- Pump barrel of an electronic burette. A piston stroke of 31.8 mm must displace 10.0 mL, and a 5 mL dose must repeat within ±10 µL. The user watches for bubbles through a window.
- Datum: floor of the valve block's socket, up positive.
- Lower end: stands on the floor in a 24.4 mm socket. An O-ring, 24 x 1.5, seals round it in a groove 26.4 mm across, from 0 to 2 mm.
- Upper end: inside a 24.4 mm sleeve with an end wall at 43.55 mm. An O-ring pad, 20 x 2, is squeezed to 1.55 mm between wall and barrel.
- Piston: body 19.8 mm, soft sealing lip 20.08 mm. The lip travels between 3.2 and 39.1 mm and is pushed in from an end.
- 1 bar inside; piston thrust passes through the sleeve.
- Water, ethanol, dilute acids and alkalis, solvents; 10 to 30 °C.
- 1,500 a year.

10.0 mL over 31.8 mm asks for 314 mm², a 20 mm bore. It must also be the same all along: 0.01 mm more on diameter changes a 5 mL dose by 0.1%, or 5 µL, half the tolerance. Drawn tube alone varies too much, so the bore is honed and the outside ground.

Borosilicate glass is clear, resists the reagents and takes a smooth finish that spares the soft lip. With 2 mm walls, 1 bar gives a hoop stress of only 0.1 x 10 / 2 = 0.5 MPa.

The outside is 24 mm. That leaves 1.2 mm for the 1.5 mm cord in its groove, a 20% squeeze. The length of 42 mm fills the room under the squeezed pad.

Both ends have lead-ins 0.8 mm long. Inside they open to 20.6 mm, so the lip enters without being shaved. Outside they narrow to 23.4 mm, the opening that the O-ring leaves in its groove. The lip stays more than 2 mm away from either lead-in. Both ends are alike, so the barrel can't be fitted upside down.

CAD program (OpenSCAD, mm):

```openscad
// Cylinder.

$fn = 96;

glass_d = 24;
glass_bore = 20;
glass_l = 42;
glass_edge = 0.3;  // lead-ins at each end, for the piston's lip and the O-ring
glass_lead = 0.8;

// One side of the glass, as (r, z) from the bottom up.
function glass_side(d, edge) = [
    [d / 2 + edge, 0],
    [d / 2, glass_lead],
    [d / 2, glass_l - glass_lead],
    [d / 2 + edge, glass_l]
];

glass_inside = glass_side(glass_bore, glass_edge);
glass_outside = glass_side(glass_d, -glass_edge);

// The wall between the two sides, turned about z.
rotate_extrude()
    polygon(concat(glass_outside, [for (i = [3:-1:0]) glass_inside[i]]));
```
